- A robot's deck and its end cover meet in a seam across the body. This piece spans the body under that seam and gives both of them something to screw to.
- Datum: the deck's end edge at the middle of the body; x toward the cover, y across, z 0 at the underside of deck and cover, in mm.
- Side plates: inner faces at y ±115, with one M4 screw each at x 18, z -9.5.
- Deck screws, M4: x -11, y ±108. Cover screws, M4: x 13, y ±108.
- Ledges on the side plates, top at z -17, run from x -5 to a stop at x 25.2.
- Cables cross below, the highest at z -15.
- Load: up to 98 N in mid-span, if the whole payload sits there.
- Screws come from outside. Quantity: 1,000 a year.

This is a short beam with threads at its ends. I make it a shallow channel, laser-cut and bent from 1.5 mm 5052, with clinch nuts.

The top is 46 mm wide, enough for the screws on both sides of the seam. As a flat strip it would see 98 x 230/4 / 17 mm³, about 330 MPa, and bend for good. Two lips turned down to 12 mm bring that to about 50 MPa and still clear the cables. They are 190 mm long and end before the nuts at y ±108. At their ends the top is a flat strip again, only 38 mm wide between the reliefs, and 20 mm from the side plate. There it sees 49 x 20 / 14 mm³, about 70 MPa, the most in the piece; 5052-H32 bears at least 160 before it yields.

At each end a tab 17 mm deep lies against the side plate and takes its screw. The tab's lower edge stands on the ledge, so the member sits at the right height before it is fixed.

The nut holes in the top are only 1.3 mm from the end bends and would be pulled out of round. They are drilled after bending.

The model, in CadQuery:

```python
"""Cross member. A channel under the seam of deck and cover; its top is z = 0.
x counts from the robot's middle, so the deck's end edge, the brief's x 0, is at x = 119."""

import math
import cadquery as cq

CLINCH_HOLE = 5.4
BODY_W = 236
BOTTOM_Z, TOP_Z = 53, 182
SHOULDER_X, NOSE_X = 145, 196
SLOPE = 40
CHIN = 21
BROW_Z = TOP_Z - (NOSE_X - SHOULDER_X) * math.tan(math.radians(SLOPE))
SIDE_T = 3
INNER_Y = BODY_W / 2 - SIDE_T
SHEET_T, SHEET_R = 1.5, 1.5  # thickness and inner bend radius
SHEET_BEND = SHEET_T + SHEET_R
RELIEF = 2
SCREW_Y = 108
CROSS_SCREW = (137, 172.5)
DECK_L = 238
DECK_SCREW_X = 108
SEAM = 0.5
COVER_START_X = DECK_L / 2 + SEAM
FACETS = {"top": ((COVER_START_X, TOP_Z), 0, 12.5), "slope": ((SHOULDER_X, TOP_Z), SLOPE, 33),
          "upright": ((NOSE_X, BROW_Z), 90, 35.5), "chin": ((NOSE_X, BOTTOM_Z + CHIN), 135, 14)}
STRIP_SCREW_X = COVER_START_X + FACETS["top"][2]
TAB_ROOT = 1
CROSS_X0, CROSS_X1 = 98, 144
CROSS_LIP_L, CROSS_LIP_H, CROSS_TAB_H = 190, 12, 17


def flange_section(plane, t, r, height, root=0.0):
    """A square bend with its leg. The outer mould line is the origin, the sheet comes from -X and the leg rises along Y."""
    return (
        cq.Workplane(plane)
        .moveTo(-r - t - root, 0)
        .lineTo(-r - t, 0)
        .tangentArcPoint((0, r + t), relative=False)
        .lineTo(0, height)
        .lineTo(-t, height)
        .lineTo(-t, t + r)
        .tangentArcPoint((-t - r, t), relative=False)
        .lineTo(-r - t - root, t)
        .close()
    )


def flange(at, outward, rising, t, r, height):
    """The section of a flange, set on its mould line; it reaches a little way into the flat."""
    plane = cq.Plane(origin=at, xDir=outward, normal=cq.Vector(outward).cross(cq.Vector(rising)))
    return flange_section(plane, t, r, height, RELIEF)


def on_side(x, z, side, y):
    """A place on a side wall, its Z pointing out of the body."""
    return cq.Plane(origin=(x, side * y, z), xDir=(1, 0, 0), normal=(0, side, 0))


def cross_web():
    """The cross member's top, up to its bends."""
    width = CROSS_X1 - CROSS_X0
    return (
        cq.Workplane("XY", origin=((CROSS_X0 + CROSS_X1) / 2, 0, 0))
        .rect(width, 2 * (INNER_Y - SHEET_BEND))
        .extrude(-SHEET_T)
        .rarray(width, 1, 2, 1)
        .rect(2 * (SHEET_BEND + TAB_ROOT), CROSS_LIP_L + 2 * RELIEF)
        .cutBlind(-SHEET_T)
    )


middle, down = (CROSS_X0 + CROSS_X1) / 2, (0, 0, -1)
member = cross_web()
for x, way in ((CROSS_X0, -1), (CROSS_X1, 1)):
    lip = flange((x, 0, 0), (way, 0, 0), down, SHEET_T, SHEET_R, CROSS_LIP_H)
    member = member.union(lip.extrude(CROSS_LIP_L / 2, both=True))
for side in (1, -1):
    tab = flange((middle, side * INNER_Y, 0), (0, side, 0), down, SHEET_T, SHEET_R, CROSS_TAB_H)
    member = member.union(tab.extrude((CROSS_X1 - CROSS_X0) / 2, both=True))
    side_hole = (
        cq.Workplane(on_side(CROSS_SCREW[0], CROSS_SCREW[1] - TOP_Z, side, INNER_Y))
        .circle(CLINCH_HOLE / 2)
        .extrude(-SHEET_T)
    )
    top_holes = (
        cq.Workplane("XY")
        .pushPoints([(DECK_SCREW_X, side * SCREW_Y), (STRIP_SCREW_X, side * SCREW_Y)])
        .circle(CLINCH_HOLE / 2)
        .extrude(-SHEET_T)
    )
    member = member.cut(side_hole).cut(top_holes)

result = member
```
